- Needed: 12 a year, for the belt clutch of a sweeper.
- Job: anchors the end of a Bowden cable's sheath and the lower hook of a return spring, both under the clutch's arm.
- Datum: outer face of an upright 4.8 mm side plate, and the top of the base plate on which it stands. Distances to the rear count from the broom's swing axis.
- The arm moves in a plane 13.4 mm outside the side plate. The spring hangs 55 mm behind the axis, the cable 178 mm.
- The side plate ends 165 mm behind the axis.
- The sheath ends in an M8 adjuster with a 13 mm nut above and below; it pushes up with 160 N.
- The spring pulls up with up to 70 N.
- Wet and grit.

Two light upward forces in one plane need only a strip with two holes. It is laser-cut from 4.76 mm S235 and welded to the side plate's foot.

The strip is 149 mm long, so 13 mm of metal lie beyond each hole's centre. It is 26 mm wide, with the holes near its middle line, in the arm's plane. That leaves 11 mm between the adjuster's nuts and the side plate, enough to turn them with an open spanner.

The cable's hole lies 13 mm past the end of the side plate. The strip bends there with 160 × 13 = 2.1 N·m, about 20 MPa, so it needs no rib. The holes are 9 mm for the adjuster and 6.6 mm for the hook. The two free corners are rounded to 6 mm because hands work beside them.

CAD program (build123d, mm):

```python
"""Cable stop. x and y count from the broom's swing axis, y to the rear: the side plate's outer face is x = 154.76. The base plate's top is z = 0."""

from build123d import *

T5 = 4.76
T6 = 6.35
CLEAR = {3: 3.4, 4: 4.5, 5: 5.5, 6: 6.6, 8: 9, 10: 11, 12: 13.5}
HEAD_LEFT = 150
IDLER_ARM_X = 165
SPRING_Y = 55
BOWDEN_Y = 178
IDLER_ARM_MID = IDLER_ARM_X + T6 / 2

with BuildPart() as part:
    with BuildSketch() as outline:
        with Locations((HEAD_LEFT + T5, (SPRING_Y + BOWDEN_Y) / 2)):
            Rectangle(26, BOWDEN_Y - SPRING_Y + 26, align=(Align.MIN, Align.CENTER))
        fillet(outline.vertices().group_by(Axis.X)[-1], 6)
        with Locations((IDLER_ARM_MID, SPRING_Y)):
            Circle(CLEAR[6] / 2, mode=Mode.SUBTRACT)
        with Locations((IDLER_ARM_MID, BOWDEN_Y)):
            Circle(CLEAR[8] / 2, mode=Mode.SUBTRACT)
    extrude(amount=T5)

result = part.part
```
